A vacuum ejector sits in a tray below a window in a gripper's lid. The window needs a cover that lifts off whenever the ejector's filter is cleaned.

Measure from the window's centre, x along it. The window is 124 × 26 mm with 3 mm corners, in a lid 4 mm thick. The ejector's flat top is level with the lid's underside and reaches from x = -50 to +60. It has M3 threads at x = -33 and +43, and blows its exhaust upward through a Ø10 port at x = +25. The tray must stay at room pressure, because the vacuum switch reads against it. Nothing may stand above the lid. The cover carries no load; it sees dust and hands. Yearly need: 300.

Lying on the ejector, a 4 mm plate finishes flush with the lid, so I laser-cut it from 6061 sheet of that thickness. At 123 × 25 mm it has 0.5 mm of play all round, and its corners are 2.5 mm to follow the window's.

Two countersunk M3 holes match the ejector's threads and keep the heads below the surface. No seal is needed, since the tray is meant to breathe. The exhaust leaves through a Ø12 hole, 1 mm clear all round its port. A Ø6 vent at x = -54 lies just beyond the ejector's end, where it opens into the tray and not onto the ejector's top. The filter needs no hole, because the cover comes off for it. Tumbling breaks the edges before anodising.

The part in build123d (millimetres):

```python
"""Ejector cover. Flush in the lid, over the filter. Its vent gives the vacuum switch the room's pressure.

Here x runs from the gripper's middle, so the window's centre lies at x = 106; z = 0 is the cover's underside."""

from collections import namedtuple
from build123d import *

G18, G14 = 9.73, 13.16  # ISO 228 pipe threads
PITCH = {3: 0.5, 4: 0.7, 5: 0.8, 6: 1, 8: 1.25, 10: 1.5, 12: 1.75, 16: 2, 20: 1.5, 30: 1.5, 42: 1.5, G18: 0.907, G14: 1.337}
CLEAR = {3: 3.4, 4: 4.5, 5: 5.5, 6: 6.6, 8: 9, 10: 11, 12: 13.5}
SINK = 2.24  # ISO 10642: head over thread
LID_T = 4
BAY = (208, 26, 21)
BAY_X = 64
EJECTOR_X = 111
EXHAUST_X = 20
DUCT_D = 10
HATCH_L, HATCH_PLAY, HATCH_SCREWS, HATCH_VENT = 124, 0.5, 76, (52, 6)  # the window over it, and the flush cover's screws and vent
Z = Vector(0, 0, 1)
Drilling = namedtuple("Drilling", "at along d depth kind blind sink bore")


def holes(mouths, along, d, depth, kind="plain", blind=False, sink=0, bore=None):
    return [Drilling(Vector(p), Vector(along), d, depth, kind, blind, sink, bore) for p in mouths]


def revolved(section):
    """The solid of a half section given as (diameter, z)."""
    with BuildPart() as body:
        with BuildSketch(Plane.XZ):
            Polygon(*[(d / 2, z) for d, z in section], align=None)
        revolve(axis=Axis.Z)
    return body.part


def hole_section(h):
    """A blind thread is drilled two pitches deeper, and a blind hole ends in the drill's point."""
    mouth = [(h.d, -0.5)]
    if h.sink:
        mouth = [(h.sink + 1, -0.5), (h.d, (h.sink - h.d) / 2)]
    if h.bore:
        mouth = [(h.bore[0], -0.5), (h.bore[0], h.bore[1]), (h.d, h.bore[1])]
    core, floor = (h.d - PITCH[h.d], h.depth + 2 * PITCH[h.d]) if h.kind == "tapped" else (round(h.d - 0.2, 1), h.depth + 1) if h.kind == "reamed" else (h.d, h.depth)
    end = [(h.d, h.depth + 0.3), (0, h.depth + 0.3)]
    if h.blind:
        end = ([(h.d, h.depth), (core, h.depth)] if core < h.d else []) + [(core, floor), (0, floor + 0.3 * core)]
    return [(0, -0.5), *mouth, *end]


def drill(drillings):
    """Cuts the holes into the part that is being built."""
    tools = [Location(Plane(h.at, z_dir=h.along)) * revolved(hole_section(h)) for h in drillings]
    add(tools, mode=Mode.SUBTRACT)


def plate(length, width, t, drillings=(), windows=(), x=0, r=0):
    """A flat piece on z = 0 about (x, 0); windows are (x, y, length, width, corner radius)."""
    with BuildPart() as piece:
        with BuildSketch():
            with Locations((x, 0)):
                RectangleRounded(length, width, r) if r else Rectangle(length, width)
            for wx, wy, wl, ww, wr in windows:
                with Locations((wx, wy)):
                    RectangleRounded(wl, ww, wr, mode=Mode.SUBTRACT)
        extrude(amount=t)
        if drillings:
            drill(drillings)
    return piece.part


HATCH_X = BAY_X + (BAY[0] - HATCH_L) / 2
HATCH_SINKS = holes([(EJECTOR_X + s * HATCH_SCREWS / 2, 0, LID_T) for s in (-1, 1)], -Z, CLEAR[3], LID_T, sink=SINK * 3)

openings = holes([(EJECTOR_X + EXHAUST_X, 0, 0)], Z, DUCT_D + 2, LID_T) + holes([(HATCH_VENT[0], 0, 0)], Z, HATCH_VENT[1], LID_T)

result = plate(HATCH_L - 2 * HATCH_PLAY, BAY[1] - 2 * HATCH_PLAY, LID_T, HATCH_SINKS + openings, x=HATCH_X, r=3 - HATCH_PLAY)
```
